People work right beside a benchtop vacuum pump that blows out up to 12 L/min of air in about 22 puffs a second, and a small part on its exhaust has to soften them without holding the air back. It sits on a barbed tail at the rear of the housing: 16 mm long from its foot, 8.2 mm across with three barbs of 9 mm, and a 6 mm bore. The user pulls it off by hand to fit an exhaust hose instead, the air may carry moisture and traces of ethanol or bleach, and 2,000 are needed a year.

The part must grip barbs, come off by hand and bear damp vapour. Silicone does all three, and a plain cup is quickly compression-moulded.

Its bore is 8 mm, so the 9 mm barbs stretch it by 12.5% and hold it without a clip. The wall is about 2 mm thick. The cup is 20 mm deep, at least 4 mm more than the tail, which leaves a small chamber in front of the tail's mouth.

From there the air leaves through a 3.5 mm hole in the end. Its 9.6 mm² are about a third of the tail's bore, so each puff is throttled and spread over a longer time. The mean speed is 200,000 / 9.6 = 21 m/s, which would cost the pump under 0.01 bar in a steady flow; the peaks of the puffs cost more. The outer corner is rounded by 2 mm.

CAD program (FreeCAD, mm):

```python
"""Silencer."""

import math

import FreeCAD as App
import Part
from FreeCAD import Vector


def rounded(*corners):
    """A face through corners (x, z) or (x, z, radius)."""
    points = [Vector(c[0], 0, c[1]) for c in corners]
    edges = []
    ends = []
    for i, corner in enumerate(corners):
        p = points[i]
        if len(corner) == 2:
            ends.append((p, p))
            continue
        radius = corner[2]
        u = (points[i - 1] - p).normalize()
        v = (points[(i + 1) % len(points)] - p).normalize()
        half = u.getAngle(v) / 2
        setback = radius / math.tan(half)
        bisector = (u + v).normalize()
        start = p + u * setback
        middle = p + bisector * (radius / math.sin(half) - radius)
        end = p + v * setback
        ends.append((start, end))

    for i, (start, end) in enumerate(ends):
        if len(corners[i]) > 2:
            p = points[i]
            u = (start - p).normalize()
            v = (end - p).normalize()
            half = u.getAngle(v) / 2
            radius = corners[i][2]
            middle = p + (u + v).normalize() * (radius / math.sin(half) - radius)
            edges.append(Part.Arc(start, middle, end).toShape())
        following = ends[(i + 1) % len(ends)][0]
        edges.append(Part.LineSegment(end, following).toShape())
    return Part.Face(Part.Wire(edges))


def turned(*profile):
    """A solid of revolution through corners (r, z)."""
    return Part.makeSolid(rounded(*profile).revolve(Vector(0, 0, 0), Vector(0, 0, 1), 360))


silencer = turned((4, 0), (6.2, 0), (6, 22, 2), (1.75, 22), (1.75, 20), (4, 20, 1))

result = silencer
Part.show(result)
```
